Front wall of a small indoor robot's torso, 200 a year. Positions are (x, z) in mm from centre line and floor.

Hip servo horns: 6.95 hubs at (±25.5, 126), each with a 1.7 tapping screw 6.5 out, at −3° (+x side) and −22°; 0.2 N m at stall. Settings may change.

M2 posts to the rear wall: (±21, 173), (0, 125), (0, 115.5). M2 cover studs: (±32, 177.3).

Cross plates, 2 ± 0.16 thick, by tab length: upright at x ±28, 10 at z 167 and 7 at z 190; level on centre, 16.6 at z 128.6 and 192.2, 10 at z 196.2; rising outwards at 45°, 9 at (±15, 145.5).

A battery 14.5 wide and 55 high slides in, foot at z 129.6, leads 11 × 6.6 above. It swells with age. Its 5.2 × 10.2 upright socket is at (13.8, 171.5), M2 screws 8 above and below.

Everything here is a hole in one plane, so the wall is laser-cut from 2 mm cast acrylic, and the fits are finished by drill and reamer.

The hub holes are reamed to 7 mm, 0.05 over the hub. At stall each arm screw takes 0.2 / 0.0065 = 31 N, or 31 / (1.7 × 2) = 9 MPa on its thread, which acrylic stands. Below each hip the plate ends in a 10.2 mm radius, so about 3 mm or more is left outside the screw's pilot. Arc slots at the same radius would take the screw at other horn settings, but not hold it safely at stall: the 31 N would run along the slot, and the 1.7 screw would bite only 0.1 mm into each side of it. That is 31 / (2 × 0.1 × 2) = 78 MPa, more than acrylic stands, so only the screw's clamping would be left, and that relaxes. So each hub has nine 1.45 mm pilots instead, every 38° from the first one, with 2.8 mm or more left between pilots. At 36°, two teeth of the 20-tooth horn, they would give no hip setting that the teeth don't give already. The 2° more work as a vernier: with the teeth, 18° apart, the hip can be set in steps of 2°.

The slots are 2.25 mm wide, for the thickest sheet, and 0.15 longer than their tabs. The battery's window is 14.9 mm wide at its ends, which guide the pack, and 16.5 between them for swelling. It narrows to 11 above for the leads. At the pelvis the plate is 80 mm wide.

CAD program (CadQuery, mm):

```python
"""Front plate, lying flat: y is the height above the floor, the brief's z."""

import cadquery as cq

T = 2  # cast acrylic sheet, within 0.16
PLAY = 0.25  # across a sheet in its slot, and across the battery's socket in its opening
TAB_PLAY = 0.15
M2_CLEAR = 2.2
SMALL_PILOT = 1.45
HUB_HOLE = 7
HORN_ARM = 6.5
HIP_X = 25.5
HIP_Z = 126
SIDE_X = 29
HIP_HORN = {1: -3, -1: -22}
HORN_STEP, HORN_PILOTS = 38, 9  # two teeth of the 20-tooth horn and 2 degrees: with the teeth, settings 2 degrees apart
HIP_END_R = 10.2
TORSO_FLANK = [(33.2, 119.4, 0), (39, 126.5, 2), (40, 140, 1.5), (36.3, 143.8, 1.5), (25, 144.4, 0.5), (25, 153.3, 0.5), (32.4, 158.8, 1), (32.4, 195.8, 2), (24, 195.8, 0.5)]
FRONT_HALF = [(6, 111.5, 3), (8, 119, 2), (10, 122.5, 1), (21, 122.5, 0), *TORSO_FLANK, (24, 205.5, 1), (10.5, 205.5, 1), (10.5, 199.2, 0.5)]
SIDE_TABS = [(167, 10), (190, 7)]  # middle, length
LUG, LUG_R = (32, 177.3), 3.6
CHEST_POSTS, PELVIS_POST = [(-21, 173), (21, 173)], (0, 125)
TONGUE_POST = (0, 115.5)
BATTERY, BATTERY_FOOT = (14.5, 30, 55), 129.6  # 2S pack of 703048 cells, with its leads at the top
BATTERY_TOP = BATTERY_FOOT + BATTERY[2]
BATTERY_PLAY, BATTERY_SWELL, SWELL_FROM, BATTERY_HEADROOM = 0.4, 2, 4, 1  # the window is wider between the pack's ends, where aged cells swell
LEAD_ROOM = (11, 6.6)  # over the pack, for its leads and its balance plug
INLET = (13.8, 171.5)
INLET_PITCH = 16
HIP_BRACE = (15, 145.5, 45, 12, 9)
BATTERY_SHELVES = [(0, z, 0, 18.4, 16.6) for z in (BATTERY_FOOT - T / 2, BATTERY_TOP + LEAD_ROOM[1] + T / 2)]
HEAD_PLATE = (0, 196.2, 0, 20, 10)
XT30 = (10.2, 5.2, 10.7)


def outline(points):
    """A sheet through (x, y) or (x, y, corner radius) points."""
    wire = cq.Wire.makePolygon([cq.Vector(p[0], p[1], 0) for p in points], close=True)
    for x, y, radius in (p for p in points if len(p) > 2 and p[2]):
        corner = min(wire.Vertices(), key=lambda v: (v.Center() - cq.Vector(x, y, 0)).Length)
        wire = wire.fillet2D(radius, [corner])
    return cq.Workplane("XY").add(wire).toPending().extrude(T)


def both_sides(half):
    return [*half, *((-p[0], *p[1:]) for p in half[::-1])]


def discs(diameter, *spots):
    return cq.Workplane("XY").pushPoints(spots).circle(diameter / 2).extrude(T)


def slot(at, length, angle=0):
    return (
        cq.Workplane("XY")
        .transformed(offset=(at[0], at[1], 0), rotate=(0, 0, angle))
        .rect(length + TAB_PLAY, T + PLAY)
        .extrude(T)
    )


def horn_pilots(at, angle):
    """A pilot for the arm's screw at each setting of the horn."""
    return (
        cq.Workplane("XY")
        .center(*at)
        .polarArray(HORN_ARM, angle, HORN_STEP, HORN_PILOTS, fill=False)
        .circle(SMALL_PILOT / 2)
        .extrude(T)
    )


def battery_window():
    end, middle, leads = (BATTERY[0] + BATTERY_PLAY) / 2, (BATTERY[0] + BATTERY_SWELL) / 2, LEAD_ROOM[0] / 2
    top = BATTERY_TOP + BATTERY_HEADROOM
    return outline(both_sides([(end, BATTERY_FOOT), (middle, BATTERY_FOOT + SWELL_FROM), (middle, top - SWELL_FROM), (end, top), (leads, top, 1), (leads, BATTERY_TOP + LEAD_ROOM[1])]))


def inlet_screws():
    return [(INLET[0], INLET[1] + way * INLET_PITCH / 2) for way in (1, -1)]


def xt30_section(inset):
    x, y, bevel = XT30[0] / 2 - inset, XT30[1] / 2 - inset, 1.4 - inset / 2
    return [(-x, -y), (x - bevel, -y), (x, bevel - y), (x, y - bevel), (x - bevel, y), (-x, y)]


plate = (
    outline(both_sides(FRONT_HALF))
    .union(discs(2 * HIP_END_R, (HIP_X, HIP_Z), (-HIP_X, HIP_Z)))
    .union(discs(2 * LUG_R, LUG, (-LUG[0], LUG[1])))
)

for side in (1, -1):
    for z, length in SIDE_TABS:
        plate = plate.cut(slot((side * (SIDE_X - T / 2), z), length, 90))
    x, z, slant, _, tab = HIP_BRACE
    plate = plate.cut(slot((side * x, z), tab, side * slant))
for x, z, slant, _, tab in (*BATTERY_SHELVES, HEAD_PLATE):
    plate = plate.cut(slot((x, z), tab, slant))
plate = plate.cut(discs(M2_CLEAR, LUG, (-LUG[0], LUG[1]), *CHEST_POSTS, PELVIS_POST, TONGUE_POST))

for side, angle in HIP_HORN.items():
    hip = (side * HIP_X, HIP_Z)
    plate = plate.cut(discs(HUB_HOLE, hip)).cut(horn_pilots(hip, angle))

plate = plate.cut(battery_window())  # the battery slides in here

inlet = (
    cq.Workplane("XY")
    .transformed(offset=(INLET[0], INLET[1], 0), rotate=(0, 0, 90))
    .polyline(xt30_section(-PLAY / 2))
    .close()
    .extrude(T)
)
plate = plate.cut(inlet).cut(discs(M2_CLEAR, *inlet_screws()))

result = plate
```
